Each levelling rod of a palletizing arm swings on pins like this, four to a robot and 1200 a year. The pin sits in one link, in a 17 mm reamed hole 34 mm long, and carries a pair of tapered roller bearings of 17 mm bore in the next; measured from the end of the hole where the pin enters, the bearings' inner rings reach from 40.5 to 69 mm, with a loose spacer ring between them and the link, then comes an M16 x 1.5 thin nut 8 mm high, under a cap that leaves room to 78.5 mm. The nut is tightened to 40 N m from that end, the entry side has room for a head 27 mm across and is open to a key that holds it meanwhile, and in the worst case the rod pulls sideways with 8.3 kN at the middle of the bearings.

The load acts 20.75 mm beyond the link, so the pin bends most at the link's face: 8300 N × 20.75 mm over 481 mm³ is about 360 MPa. That calls for 42CrMo4, turned, quenched and tempered, then ground.

One ground diameter, 16.98 mm, serves both link and bearings, and slides into each by hand. It ends at 67.5 mm, 1.5 mm short of the last inner ring's end, so the nut bears on the bearing and not on a step. A 2.5 mm relief groove lets the M16 x 1.5 thread run out, and the pin ends at 78 mm, just inside the cap.

The head, 25 mm across and 4 mm thick, takes the nut's pull against the link. An 8 mm hexagon socket in it holds the pin still while the nut is tightened.

The model, in OpenSCAD:

```openscad
// Rod pin.

$fn = 96;
eps = 0.1;

EYE = 34;
EYE_GAP = 2;
LEAD = 0.5;
DRILL_POINT = 118;

SHAFT_SLIP = 0.02;
RELIEF = 2.5;

CONE_BACK = 4.5;
SEAT_SHORT = 1.5;
BEARING = [17, 40, 28.5];  // bore, outside, width over the cones; two 30203
NUT = [16, 24, 8];  // thread, across flats, height
TOP = CONE_BACK + BEARING[2];  // from the eye's inner face to the nut

PIN_HEAD = [25, 4];  // diameter, height
PIN_SOCKET = [8, 6];  // the socket: across flats, depth
CENTRE_HOLE = 3;
PIN_NUT = EYE + EYE_GAP + TOP;
PIN_SEAT_END = PIN_NUT - SEAT_SHORT;
PIN_END = PIN_NUT + NUT[2] + 1;

// The outline [radius, z] from the end of a seat through the relief and over the thread.
function threaded_end(d, seat, end) =
    let (core = d / 2 - 1.1)
    [
        [core, seat],
        [core, seat + RELIEF],
        [d / 2, seat + RELIEF],
        [d / 2, end - 1],
        [d / 2 - 1, end]
    ];

module hexagon(flats, z0, z1) {
    translate([0, 0, z0])
        linear_extrude(z1 - z0)
            circle(r = flats / 2 / cos(30), $fn = 6);
}

// A drilled hole that goes up from z = 0, with its conical point.
module drill(d, depth) {
    rotate_extrude()
        polygon([
            [0, -eps],
            [d / 2, -eps],
            [d / 2, depth],
            [0, depth + d / 2 / tan(DRILL_POINT / 2)]
        ]);
}

module rod_pin_form() {
    r = (BEARING[0] - SHAFT_SLIP) / 2;
    head = PIN_HEAD[0] / 2;
    seat = PIN_SEAT_END;
    end = PIN_END;

    rotate_extrude()
        polygon(concat(
            [
                [0, -PIN_HEAD[1]],
                [head - LEAD, -PIN_HEAD[1]],
                [head, LEAD - PIN_HEAD[1]],
                [head, 0],
                [r, 0],
                [r, seat - LEAD],
                [r - LEAD, seat]
            ],
            threaded_end(NUT[0], seat, end),
            [
                [CENTRE_HOLE * tan(30), end],
                [0, end - CENTRE_HOLE]
            ]
        ));
}

difference() {
    rod_pin_form();

    // half a facet round, so that the drill's facets lie along the socket's flats
    translate([0, 0, -PIN_HEAD[1]])
        rotate([0, 0, 180 / $fn])
            drill(PIN_SOCKET[0], PIN_SOCKET[1] + 3);

    hexagon(PIN_SOCKET[0], -PIN_HEAD[1] - eps, PIN_SOCKET[1] - PIN_HEAD[1]);
}
```
